The rear of a small dart launcher is closed by this part, and the user's thumb presses on it while cocking. Datum: bore axis and the body's rear face; depths go forward into the body.
- Body end: 22 wide, from 15 below the bore to 17.1 above, corners of radius 3.5. Its opening is 19 wide, from -13 to +15.3, corners of radius 2.
- A sliding catch's rear face lies at depth 6.9 and needs 0.5 of play behind it. Its spring, 5 diameter, stands above the bore at depth 8.4.
- The slider's tail, 15.8 across, comes back to depth 0.3.
- The body's floor has an open slot, 5.8 wide, for the catch's tab; behind the catch it must be closed.
- Two countersunk 2 x 8 screws, heads flush, come up through the floor at 5.5 left and right, depth 3.2.
- Thumb load: 15 N forward. Air must get in behind the slider. 100 a year.

The thumb pushes the cap onto the body, so a 1.6 plate with the body's outline can rest on the rim and pass the 15 N straight on. The screws only keep it from falling out.

A plug 6.4 long reaches in to depth 6.4 and gives the catch its 0.5 of play. Its 17.4 bore clears the slider's tail by 0.8 all round, so the cap never guides the slider. A tongue, 5.4 wide, fills the floor slot behind the catch. A scallop in the plug's front makes room for the catch's spring.

Below the bore the plug has about 6 mm of height at each screw, enough for a thread-forming screw that ends short of the bore. Four hooked vents in the plate let air in.

It is PLA, filament printed solid on its outer face: the visible side comes flat off the bed, and the plug grows upward without support.

The part in build123d (millimetres):

```python
"""Rear cap. The bore's axis is at x = 0, z = 16, and the body's rear face at y = 28.9; forward is -y."""

from build123d import *

LOW = (Align.CENTER, Align.CENTER, Align.MIN)
SLIDE = 0.2  # play a side where prints slide or nest
LEAD = 0.4  # lead-in chamfers
PILOT_2 = 1.6
GUN_W = 22
GUN_Z0 = 1
GUN_Z1 = 33.1
GUN_CORNER = 3.5
BORE_Z = 16
REAR_Y = 30.5
CAP_T = 1.6
VENT_Z, VENT = 17.4, [(3.7, 3.8), (6.7, 3.8), (6.7, 11.9), (2, 11.9), (2, 9), (3.7, 8)]
ROOM_W = 19
ROOM_Z0 = 3
ROOM_Z1 = 31.3
ROOM_CORNER = 2
CATCH_Y = 19
CATCH_T = 3
CATCH_PLAY = 0.5
CAP_BORE = 17.4
WELL_D = 5.6
CATCH_MID_Y = CATCH_Y + CATCH_T / 2
TRIGGER_SLOT_W = 5.8
CAP_SCREWS = [(-5.5, 25.7), (5.5, 25.7)]


def across_y(y):
    """The plane at y, with x and z as its axes; its normal points forward, to -y."""
    return Plane.XZ.offset(-y)


def room_outline(play=0.0):
    with BuildSketch() as outline:
        with Locations((0, (ROOM_Z0 + ROOM_Z1) / 2)):
            RectangleRounded(ROOM_W - 2 * play, ROOM_Z1 - ROOM_Z0 - 2 * play, ROOM_CORNER - play)
    return outline.sketch


def body_outline():
    with BuildSketch() as outline:
        with Locations((0, (GUN_Z0 + GUN_Z1) / 2)):
            RectangleRounded(GUN_W, GUN_Z1 - GUN_Z0, GUN_CORNER)
    return outline.sketch


outline, plug, face = body_outline(), room_outline(SLIDE), CATCH_Y + CATCH_T + CATCH_PLAY
with BuildPart() as cap:
    with BuildSketch(across_y(REAR_Y)):
        add(outline)
    extrude(amount=CAP_T)
    # Plug, clear of the slider's tail, with a tongue that closes the floor's slot and a scallop for the catch's spring
    with BuildSketch(across_y(REAR_Y - CAP_T)):
        add(plug)
        with Locations((0, GUN_Z0)):
            Rectangle(TRIGGER_SLOT_W - 2 * SLIDE, ROOM_Z0, align=(Align.CENTER, Align.MIN))
        with Locations((0, BORE_Z)):
            Circle(CAP_BORE / 2, mode=Mode.SUBTRACT)
            Rectangle(GUN_W, 7, mode=Mode.SUBTRACT)
    extrude(amount=REAR_Y - CAP_T - face)
    with Locations(Plane((0, face, BORE_Z), z_dir=(0, 1, 0))):
        Cone(CAP_BORE / 2 + LEAD, CAP_BORE / 2 - LEAD, 2 * LEAD, align=LOW, mode=Mode.SUBTRACT)
    with Locations((0, CATCH_MID_Y, BORE_Z)):
        Cylinder(WELL_D / 2, GUN_Z1, align=LOW, mode=Mode.SUBTRACT)
    with Locations(*[(x, y, ROOM_Z0) for x, y in CAP_SCREWS]):
        Cylinder(PILOT_2 / 2, BORE_Z - ROOM_Z0, align=LOW, mode=Mode.SUBTRACT)
    # Four hooked vents
    with BuildSketch(across_y(REAR_Y)) as vents:
        with Locations((0, VENT_Z)):
            for sx in (-1, 1):
                for sz in (-1, 1):
                    Polygon(*[(sx * x, sz * z) for x, z in VENT][::sx * sz], align=None)
        fillet(vents.vertices(), 0.8)
    extrude(amount=3, mode=Mode.SUBTRACT)

result = cap.part
```
